- Job: holds stator and bearings of a propeller motor on its pod.
- Datum: the pod deck's upper face, z up the rotor axis.
- Deck: 4 mm thick, 28 mm central hole, four 4.5 mm holes on a 30 mm square. It lies in a 65 mm well.
- A lead grommet 15 mm across stands on the deck, 24 mm from the axis, midway between two screw holes.
- Stator: bore 28 mm, z = 10 to 25. Its windings hang 2.5 mm lower.
- Bearings: 10 x 22 x 6 mm, at z = -3 to 3 and 19 to 25. A wave spring, 1.6 mm high when loaded, pushes the upper outer ring up.
- Between the inner rings a spacer turns with the shaft. Its collar, 18.4 mm across at z = 9.5 to 12.5, centres it in the base's bore until the shaft is in, and must then run free.
- Loads: 114 N up and 3 N m in flight; about 260 N down in a hard landing.
- Cooling air rises from the well to the windings, with some rain.
- Yearly need: 400.

Everything here shares one axis, so the base is turned from 6061 bar and only the flange's openings and screw holes are milled.

The lower bearing takes the thrust. It enters from below against a shoulder, in a 21.99 mm seat that grips, with retaining compound. The 260 N landing load over the ring's 415 mm² is only 0.6 MPa. The upper seat is 22.01 mm, so that ring slides, and 7.6 mm deep to hold ring and spring.

The 27.95 mm tube centres the base in the deck, and the stator is bonded round it. A 31 mm shoulder stops the stator at z = 10. The flange is 6 mm thick, which leaves 1.5 mm below the windings and enough depth for M4 threads from below.

Four scallops of 11 mm radius, between the screws, let air up. One of them clears the grommet.

The part in CadQuery (millimetres):

```python
"""Motor base. z = 0 is its lower end, 3 mm below the deck's upper face.

POD_DECK_Z, BASE_Z and STATOR_Z are heights above the arm's axis, which lies 9 mm below that face.
"""

import cadquery as cq

LEAD_IN = 0.5
POD_DECK_Z = 9
BEARING_D = 22
BEARING_W = 6
MOTOR_HOLES = 30  # four M4 on a 30 x 30 square
BASE_Z, BASE_FLANGE_D, BASE_FLANGE_T, BASE_TUBE_D, BASE_SHOULDER_D, BASE_BORE = 6, 54, 6, 28, 31, 19
SCALLOP_AT, SCALLOP_R = 27, 11
STATOR_Z = 19
STATOR_H = 15
STATOR_TOP = STATOR_Z + STATOR_H
BOND = 0.05
WAVE_SET = 1.6

BASE_H = STATOR_TOP - BASE_Z
BASE_FLANGE_Z = POD_DECK_Z - BASE_Z
BASE_SPIGOT_D = BASE_TUBE_D - BOND
LOWER_SEAT_D, UPPER_SEAT_D, UPPER_SEAT_L = BEARING_D - 0.01, BEARING_D + 0.01, BEARING_W + WAVE_SET  # M7 grips, H7 slides

tube, flange, shoulder, seat, slide, c = BASE_SPIGOT_D / 2, BASE_FLANGE_D / 2, BASE_SHOULDER_D / 2, LOWER_SEAT_D / 2, UPPER_SEAT_D / 2, LEAD_IN
low, high, stator = BASE_FLANGE_Z, BASE_FLANGE_Z + BASE_FLANGE_T, STATOR_Z - BASE_Z
section = [(seat + c, 0), (tube - c, 0), (tube, c), (tube, low), (flange, low), (flange, high), (shoulder, high), (shoulder, stator), (tube, stator), (tube, BASE_H - c), (tube - c, BASE_H),
           (slide + c, BASE_H), (slide, BASE_H - c), (slide, BASE_H - UPPER_SEAT_L), (BASE_BORE / 2, BASE_H - UPPER_SEAT_L), (BASE_BORE / 2, BEARING_W), (seat, BEARING_W), (seat, c)]

scallops = cq.Workplane("XY").polarArray(SCALLOP_AT, 0, 360, 4).circle(SCALLOP_R).extrude(BASE_H)
holes = cq.Workplane("XY").rarray(MOTOR_HOLES, MOTOR_HOLES, 2, 2).circle(4 / 2).extrude(BASE_H)

base = (
    cq.Workplane("XZ")
    .polyline(section)
    .close()
    .revolve(360, (0, 0, 0), (0, 1, 0))
    .cut(scallops)
    .cut(holes)
)

result = base
```
